A spring-loaded pin steadies a small aiming telescope against its two adjusting screws. The pin slides in a brass housing with a 3.2 mm guide hole, 5.5 mm long, that opens at its inner end into a 5 mm bore. A spring 4.7 mm across lies in that bore and pushes the pin outward with about 19 N. In the middle position the tip must stand 2 mm out of the housing, touching an anodised aluminium tube. From there it has to follow the tube 1.5 mm further out and 2 mm back in. It must not fall out when the tube is removed. It needs no lubrication in service, and 3,000 a year are required.

The pin has two jobs, to slide and to be caught, so it is a plain shank with a head. The shank is 3 mm across, which leaves 0.1 mm all round in the guide. The head is 4.8 mm across. It runs freely in the 5 mm bore, carries the spring, and cannot pass the 3.2 mm hole.

The shank length follows from the travel. Standing 2 mm out, plus 5.5 mm of guide, plus 1.5 mm before the head lands, makes 9 mm. Pushed in by 2 mm, the tip is flush with the housing.

Brass C360 is softer than the anodised tube, so the pin wears rather than the tube's finish, and it turns quickly from bar. Corners have 0.3 mm chamfers, so the tip slides over the tube as it is aimed. The head is 1.2 mm thick. Tumbling removes the burrs, and no coating is needed.

The model, in FreeCAD:

```python
"""Plunger pin."""

import FreeCAD as App
import Part
from FreeCAD import Vector

EDGE = 0.3
PLUNGER_PIN = ((3, 9), (4.8, 1.2))

(pin_d, pin_length), (head_d, head_length) = PLUNGER_PIN

pin = Part.makeCylinder(pin_d / 2, pin_length)
bottom_edge = min(pin.Edges, key=lambda e: e.CenterOfMass.z)
pin = pin.makeChamfer(EDGE, [bottom_edge])

head = Part.makeCylinder(head_d / 2, head_length, Vector(0, 0, pin_length))
head = head.makeChamfer(EDGE, [e for e in head.Edges if isinstance(e.Curve, Part.Circle)])

result = pin.fuse(head).removeSplitter()
Part.show(result)
```
